Under each arm of a toy quadcopter this part forms the foot and covers two 0.8 mm motor wires, which run from the motor to the arm's inner end; it is fitted and removed by hand from below, and 120,000 are needed a year. Measured outward from the arm's innermost hole and down from the beam's top face, the beam is 7.8 mm wide and deep and runs from -3.9 to 35.9 mm with fully rounded ends, with a free hole at 16 mm, 4.85 mm across and counterbored 6.2 × 0.8 mm at both ends. At 42.6 mm a motor sleeve, 12 mm outside and 9.7 mm inside, ends 7.8 mm down; a ledge in it has a slot 2.8 × 1.2 mm at 45.6 mm, 4.4 to 5.4 mm down. The floor lies 20.8 mm down, and a hard landing pushes up with 13 N at 48.7 mm.

A shallow trough follows the outline of beam and sleeve, with 0.1 mm of play at the beam and 0.2 mm at the sleeve. Its floor lies 1.25 mm below the beam, so the 0.8 mm wires pass. Small ribs hold the beam off them, and a 3 mm notch lets them out at the inner end.

The foot is curved like the sleeve and stands under its outer side, close to the line of the landing load. Three pads pass that load into the sleeve's rim, not into the thin floor. Near its tip the foot is 8.6 × 1.4 mm, so 13 N gives about 1 MPa.

A split peg goes up the free hole. Two of its four prongs have barbs, 5.4 mm across, that spring out in the upper counterbore. Their backs slope 58° from the axis, so a hand can pull the base off. A key in the sleeve's slot locates the outer end.

It is moulded in PC-ABS. Two windows in the floor let the mould's steel reach the backs of the barbs, which saves slides.

The part in build123d (millimetres):

```python
"""Landing base."""

import math
from build123d import *

BELLY = 20.8
DRAFT, LEAST_DRAFT = 0.7, 0.6
SHUT_OFF = 3  # lean of a window's edge, and of the mould behind it, where steel shuts on steel
SLIP = 0.1
PITCH = 8
BEAM_W = 7.8
BEAM_H = 7.8
PIN_D = 4.8
PIN_BORE = 3.0
ARM_L = 42.6
MOTOR_L = 20
MOTOR_TOP = 15.6
SLEEVE_D = 12.2
SEAT_D = 9.94
KEY_X, KEY_L, KEY_W = 3.0, 2.6, 1.0
TROUGH_RIM, TROUGH_BOTTOM, TROUGH_WALL, TROUGH_PLAY = -7.0, -10.0, 0.95, SLIP
PEG_LIP, PEG_SLOT, PEG_SLOT_L, PEG_WAIST_R = 5.4, 1.0, 5.2, 2.22
PEG_WINDOW_W, PEG_WINDOW_IN, PEG_WINDOW_OUT = 2.8, 1.5, 3.8  # under each barb, from the peg's axis
BARB_Z, BARB_RAMP = -0.65, 58  # crest of the barbs, and the slope of their backs from the peg's axis
FOOT_W, FOOT_TIP_W, FOOT_T, FOOT_TIP_T = 10.4, 8.6, 2.4, 1.4
RIB_PLACES = (1, 3.5, 6, 8.5, 23.5, 26, 28.5, 31)
NOTCH_W, PAD_ANGLE = 3.0, 65


def prism(plan, z0, z1, lean=DRAFT):
    """The plan at z0, carried to z1 with its sides leaning in by the draft."""
    with BuildPart() as solid:
        for face in plan.faces():
            face = face if face.normal_at().Z * (z1 - z0) > 0 else -face
            extrude(Pos(Z=z0) * face, abs(z1 - z0), taper=lean)
    return solid.part


def peg(d, z0, z1, lean=DRAFT):
    """A round boss or core pin of diameter d at z0."""
    tip = d / 2 - abs(z1 - z0) * math.tan(math.radians(lean))
    with BuildPart() as solid:
        with BuildSketch(Plane.XZ):
            Polygon((0, z0), (d / 2, z0), (tip, z1), (0, z1), align=None)
        revolve(axis=Axis.Z)
    return solid.part


def slab(x0, x1, y0, y1, z0, z1):
    """A block between two corners."""
    return Solid.make_box(abs(x1 - x0), abs(y1 - y0), abs(z1 - z0), Plane((min(x0, x1), min(y0, y1), min(z0, z1))))


def oblong(x0, x1, y0, y1, r=0):
    """A rectangle between two corners."""
    with BuildSketch() as plan:
        with Locations(((x0 + x1) / 2, (y0 + y1) / 2)):
            RectangleRounded(abs(x1 - x0), abs(y1 - y0), r) if r else Rectangle(abs(x1 - x0), abs(y1 - y0))
    return plan.sketch


def strip(x0, x1, w):
    """A round-ended strip along x, between the centres x0 and x1."""
    with BuildSketch() as plan:
        with Locations(((x0 + x1) / 2, 0)):
            SlotCenterToCenter(x1 - x0, w)
    return plan.sketch


def trough_plan(grow):
    """The outline of the beam and the motor sleeve, grown all round."""
    with BuildSketch() as plan:
        add(strip(0, ARM_L, BEAM_W + 2 * grow))
        with Locations((ARM_L, 0)):
            Circle(SLEEVE_D / 2 + grow)
        fillet([v for v in plan.vertices() if ARM_L - SLEEVE_D / 2 < v.X < ARM_L - 1], 3 - grow)
    return plan.sketch


def foot_section(z, r, thick, wide):
    """A level cut through the curved foot."""
    with BuildSketch(Plane.XY.offset(z)) as cut:
        with Locations((ARM_L, 0)):
            Circle(r)
        with Locations((ARM_L - thick, 0)):
            Circle(r, mode=Mode.SUBTRACT)
        with Locations((ARM_L + r, 0)):
            Rectangle(2 * r, wide, mode=Mode.INTERSECT)
        fillet(cut.vertices(), 0.5)
    return cut.sketch


def lead_notch():
    return slab(-BEAM_W, -BEAM_W / 2 + 0.6, -NOTCH_W / 2, NOTCH_W / 2, TROUGH_BOTTOM + TROUGH_WALL, 0)


def split_peg():
    """The peg for the beam's middle hole: four prongs, two of them barbed. The backs of the barbs are ramps, so that a hand pulls the base off."""
    floor, inner = TROUGH_BOTTOM + TROUGH_WALL, PIN_BORE / 2 + 0.1
    foot = BARB_Z - (PEG_LIP / 2 - PEG_WAIST_R) / math.tan(math.radians(BARB_RAMP))
    with BuildPart() as barbs:
        with BuildSketch(Plane.XZ):
            Polygon((inner, foot), (PEG_WAIST_R, foot), (PEG_LIP / 2, BARB_Z), (PEG_LIP / 2, BARB_Z + 0.05), (PIN_D / 2 - 0.1, -0.05), (inner, -0.05), align=None)
        revolve(axis=Axis.Z)
        add(Compound(barb_ways(0)), mode=Mode.INTERSECT)
    with BuildPart() as post:
        add(peg(PIN_D + 0.06, floor, -0.05, LEAST_DRAFT))
        add(peg_windows(), mode=Mode.SUBTRACT)
        add(barbs.part)
        add(peg(PIN_BORE - 0.2, 0, floor), mode=Mode.SUBTRACT)
        add([Rot(Z=turn) * prism(oblong(-PIN_D, PIN_D, -PEG_SLOT / 2 - 0.07, PEG_SLOT / 2 + 0.07), 0, -PEG_SLOT_L) for turn in (0, 90)], mode=Mode.SUBTRACT)
    return post.part


def barb_ways(top):
    """Two wedges that taper from the underside of the trough up to the width of the barbs."""
    way = prism(oblong(PEG_WINDOW_IN, PEG_WINDOW_OUT, -PEG_WINDOW_W / 2, PEG_WINDOW_W / 2), TROUGH_BOTTOM, top, SHUT_OFF)
    return [Rot(Z=turn) * way for turn in (45, 225)]


def peg_windows():
    """The two windows through which the steel for the barbs comes up, along the backs of their prongs."""
    with BuildPart() as windows:
        add(barb_ways(BARB_Z))
        add(peg(2 * PEG_WAIST_R, TROUGH_BOTTOM, 0, -LEAST_DRAFT), mode=Mode.SUBTRACT)
    return list(windows.solids())


floor, rim, middle = TROUGH_BOTTOM + TROUGH_WALL, TROUGH_PLAY + TROUGH_WALL + 0.05, 2 * PITCH
r = SLEEVE_D / 2 + rim
with BuildPart() as base:
    add(prism(trough_plan(rim), TROUGH_RIM, TROUGH_BOTTOM))
    fillet(base.edges().group_by(Axis.Z)[0], 0.6)
    loft([foot_section(TROUGH_RIM, r + 0.06, FOOT_T + 0.9, FOOT_W + 1.6), foot_section(TROUGH_BOTTOM - 2, r - 0.06, FOOT_T, FOOT_W - 0.6),
          foot_section(-BELLY + 1, r - 0.28, FOOT_TIP_T, FOOT_TIP_W), foot_section(-BELLY, r - 0.42, FOOT_TIP_T - 0.2, FOOT_TIP_W - 1.4)], ruled=True)
    add(prism(trough_plan(TROUGH_PLAY), TROUGH_RIM, floor), mode=Mode.SUBTRACT)
    # Ribs hold the beam clear of the leads, which leave by the notch at the inner end
    add([slab(x - 0.45, x + 0.45, side * (BEAM_W / 2 - 1), side * (BEAM_W / 2 + 0.3), floor, -BEAM_H) for x in RIB_PLACES for side in (-1, 1)])
    add(lead_notch(), mode=Mode.SUBTRACT)
    # Three pads pass the foot's load straight into the rim of the motor sleeve
    add([Pos(ARM_L) * Rot(Z=turn) * slab(SEAT_D / 2 - 0.2, SLEEVE_D / 2 + 0.4, -0.6, 0.6, floor, -BEAM_H) for turn in (-PAD_ANGLE, 0, PAD_ANGLE)])
    add(prism(oblong(ARM_L + KEY_X - KEY_L / 2, ARM_L + KEY_X + KEY_L / 2, -KEY_W / 2 - 0.05, KEY_W / 2 + 0.05), floor, MOTOR_TOP - MOTOR_L - 0.3))
    add([Pos(middle) * window for window in peg_windows()], mode=Mode.SUBTRACT)
    add(Pos(middle) * split_peg())

result = base.part
```
